A linear actuator lifts the main roller of a sweeping robot, and this lug holds the actuator's upper end under a chassis rail, a steel tube 38.1 mm wide and 76.2 mm high with 3 mm walls. The 10 mm pin's axis lies 56 mm below the rail's underside, with the actuator's centre plane 4.8 mm inboard of the rail's outer face. The actuator ends in a fork 26 mm across with a slot 10.2 mm wide, whose floor lies 20 mm below the pin; it hangs down from there and rocks a little as it works. It pushes or pulls with up to 1,000 N, in road spray. The yearly need is 80.

The fork's slot sets the thickness: 9.53 mm plate leaves 0.7 mm of play in 10.2 mm. Bearing pressure is then only 1,000 / (10 × 9.53) = 10.5 MPa, so plain S235 will do, laser cut and welded to the rail.

The lug widens from 32 mm at the pin to 48 mm at the rail, which gives the weld length against the actuator's rocking. Its outer face is flush with the rail's, so the push goes up into the rail's side wall and not into the middle of its thin floor.

The end is rounded and stops 15 mm below the pin, 5 mm clear of the slot's floor. The pin hole is drilled to 10.2 mm for a true, smooth bore.

The model, in CadQuery:

```python
"""Roller lift lug. The rail's outer face is x = 0, and x points inboard; its underside is z = 480. The pin's axis lies at y = 502, z = 424."""

import cadquery as cq

T10 = 9.53
RAIL_Z = 480
PIN_D = 10
LIFT_STROKE = 50
ACTUATOR_BASE = 124
LIFT_OUT = 35
LIFT_OUTS = (LIFT_OUT, LIFT_OUT, LIFT_STROKE - LIFT_OUT)  # the brush lifts pull, the roller lift pushes
ARM_EAR = (502, 235)

y = ARM_EAR[0]
z = ARM_EAR[1] + ACTUATOR_BASE + LIFT_STROKE + LIFT_OUTS[2]

result = (
    cq.Workplane("YZ")
    .polyline([(y - 24, RAIL_Z), (y - 14, z - 15), (y + 14, z - 15), (y + 24, RAIL_Z)])
    .close()
    .extrude(T10)
    .edges("|X")
    .edges("<Z")
    .fillet(14)
    .faces(">X")
    .workplane(origin=(T10, y, z))
    .hole(PIN_D + 0.2)
)
```
